Two 12 mm carbon tubes run under a drone's hub, and at four places this part hangs a battery tray and an instrument deck on them, 200 parts a year. From the tube's axis, the tray's underside is 10 mm above, with an M3 nut fixed in it 12 mm inboard; the deck's rubber mount ends 10 mm below, with an M4 stud 10 mm long pointing up, 26 mm inboard. The tube is free for 15 mm to either side of the part's middle, and in a hard landing the worst-placed part takes about 30 N on the stud and 45 N in all.

The tray's screw can do the clamping too. It comes from below, crosses a 1.6 mm slit beside the tube, and runs on into the nut in the tray. Tightening it closes the slit on the tube and fixes the tray, so one screw does both jobs. The bore is 12.1 mm, and the body is 14 mm long and 20 mm high, which fills the space between tray and mount.

A 4 mm ear reaches inboard to the mount's stud. Its nut sits on the ear, well under the tray. The ear stands 10 mm clear of the body, so 30 N gives 300 N mm on a 14 x 4 mm section: 8 MPa, low for nylon.

Bore, slit and ear come straight from sintering PA12, with no tool to pay for. The outer corners are rounded to 8 mm.

The part in build123d (millimetres):

```python
"""Rail clamp. Origin on the rail, +y outward. The tray's screw comes from below and draws the slit shut; the ear carries a rubber mount."""

from build123d import *

CLEAR_M3, CLEAR_M4 = 3.4, 4.3
LEAD_IN = 0.5
SLIT = 1.6  # of a clamp
RAIL_D = 12
RAIL_Y = 55
CLAMP_H = 20
TRAY_SCREW_Y = 43
BUFFER_Y = 29
CLAMP_EAR_T = 4
CUT = Mode.SUBTRACT
ON_FLOOR = (Align.CENTER, Align.CENTER, Align.MIN)


def block(xs, ys, zs, mode=Mode.ADD):
    """A box between two values on each axis."""
    with Locations((sum(xs) / 2, sum(ys) / 2, sum(zs) / 2)):
        Box(abs(xs[1] - xs[0]), abs(ys[1] - ys[0]), abs(zs[1] - zs[0]), mode=mode)


def across(width):
    return (-width / 2, width / 2)


def rod(d, start, end, mode=Mode.ADD):
    """A cylinder from one point to another."""
    run = Vector(end) - Vector(start)
    with Locations(Plane(start, z_dir=run).location):
        Cylinder(d / 2, run.length, align=ON_FLOOR, mode=mode)


def posts(d, places, low, high, mode=Mode.ADD):
    """Upright cylinders at several places."""
    with Locations(*[(x, y, low) for x, y in places]):
        Cylinder(d / 2, high - low, align=ON_FLOOR, mode=mode)


def socket(d, mouth, floor):
    """A bore with a lead-in at its mouth."""
    rod(d, mouth, floor, CUT)
    with Locations(Plane(mouth, z_dir=Vector(floor) - Vector(mouth)).location):
        Cone(d / 2 + LEAD_IN, d / 2, LEAD_IN, align=ON_FLOOR, mode=CUT)


screw, ear, low = TRAY_SCREW_Y - RAIL_Y, BUFFER_Y - RAIL_Y, -CLAMP_H / 2
with BuildPart() as clamp:
    block(across(14), (screw - 4, 9), across(CLAMP_H))
    fillet(clamp.edges().filter_by(Axis.X).group_by(Axis.Y)[-1], 8)
    block(across(14), (ear, screw), (low, low + CLAMP_EAR_T))
    posts(14, [(0, ear)], low, low + CLAMP_EAR_T)
    socket(RAIL_D + 0.1, (7, 0, 0), (-7, 0, 0))
    block(across(20), (screw - 5, 0), across(SLIT), CUT)
    posts(CLEAR_M3, [(0, screw)], low, CLAMP_H, CUT)
    posts(CLEAR_M4, [(0, ear)], low, 0, CUT)

result = clamp.part
```
